A finger-operated bolt keeps the cargo hatch of a toy shut, and must stay drawn by itself while the hatch springs up. Measure back from the hatch's front edge. The fixed strike hangs 0.8 to 2.2 mm in front of that edge. The bolt slides 2.5 mm in a channel 8.4 mm wide and 3.05 mm high, whose roof is level with the strike's lower edge and which ends at 16 mm. A slot 4.4 mm wide follows, with a 0.45 mm ridge on each side wall: 30° flanks, crest from 20.95 to 22.35 mm. The finger reaches the bolt through a window 8.6 mm wide, from 5.9 to 13.7 mm, in a skin about 6.5 mm above the channel. About 2 N should move it, thousands of times. Volume: 50,000 a year.

I want no separate spring, so the bolt carries its own detent. Two prongs run back from an 8 × 2.8 mm body into the slot, each 0.9 mm thick and free over 7.2 mm, with a 30° beak that the ridge bends inward by 0.3 mm. That takes 1.1 N per prong. Over a 30° flank with a friction of 0.2, both together need about 2 N. The strain is 0.8%, which acetal stands for thousands of cycles, and it slides without grease. The 1.2 mm gap between the prongs leaves room for both to bend.

The body reaches 2.4 mm past the hatch's edge, under the whole strike, and draws back clear of it. The nose thins toward its tip from below.

A 7.8 × 5 mm button rises through the window to about the height of the skin, and a shallow groove across it gives the finger hold. It is hollow from below, which keeps its side walls near 1.2 mm. Its top is still 2.3 mm thick, and 1.7 mm under the groove, so it can show a sink mark. Before the mould is made, the hollow must go 0.6 mm deeper, which leaves 1.7 and 1.1 mm there.

CAD program (CadQuery, mm):

```python
"""Hatch bolt, drawn in its place in the toy, with the hatch shut and the bolt forward.

y runs back, and the hatch's front edge lies at y = 1.8; z runs up, and the channel's roof lies at z = 91.55.
"""

import math
import cadquery as cq

DRAFT = 1.0
SKIN_Z = 98.0  # crest of the gabled skin at the button's front
BOLT_HALF = 4.0
BOLT_Y = (-0.6, 15.0)
BOLT_Z = (88.6, 91.4)
BUTTON_Y = (8.0, 13.0)
DETENT_X = (0.6, 1.5)
DETENT_Y = 22.2
DETENT_HIGH = 0.55
DETENT_RAMP = 30.0


def rect(u0, u1, v0, v1, r):
    """A rectangle with rounded corners."""
    return (
        cq.Sketch()
        .push([((u0 + u1) / 2, (v0 + v1) / 2)])
        .rect(u1 - u0, v1 - v0)
        .reset()
        .vertices()
        .fillet(r)
    )


(front, back), (low, high) = BOLT_Y, BOLT_Z
side = [(front, high), (front, high - 0.6), (front + 1.8, low), (back, low), (back, high)]
(inner, outer), run = DETENT_X, DETENT_HIGH / math.tan(math.radians(DETENT_RAMP))
prong = [(inner, back - 1), (outer, back - 1), (outer, DETENT_Y - run), (outer + DETENT_HIGH, DETENT_Y), (outer, DETENT_Y + run),
         (inner, DETENT_Y + run)]

bolt = cq.Workplane("YZ").polyline(side).close().extrude(BOLT_HALF, both=True)

detent = cq.Workplane("XY", origin=(0, 0, low)).polyline(prong).close().extrude(high - low)
bolt = bolt.union(detent).union(detent.mirror("YZ"))

button = (
    cq.Workplane("XY", origin=(0, 0, high))
    .placeSketch(rect(-BOLT_HALF + 0.1, BOLT_HALF - 0.1, *BUTTON_Y, 0.8))
    .extrude(SKIN_Z - 0.1 - high, taper=DRAFT)
)
hollow = (
    cq.Workplane("XY", origin=(0, 0, low))
    .placeSketch(rect(-BOLT_HALF + 1.3, BOLT_HALF - 1.3, BUTTON_Y[0] + 1.2, BUTTON_Y[1] - 1.2, 0.4))
    .extrude(high + 4.2 - low, taper=DRAFT)
)
groove = (
    cq.Workplane("XY", origin=(0, 0, SKIN_Z - 0.7))
    .placeSketch(rect(-BOLT_HALF + 1, BOLT_HALF - 1, BUTTON_Y[0] + 1, BUTTON_Y[0] + 2.2, 0.3))
    .extrude(99 - (SKIN_Z - 0.7))
)

result = bolt.union(button).cut(hollow).cut(groove)
```
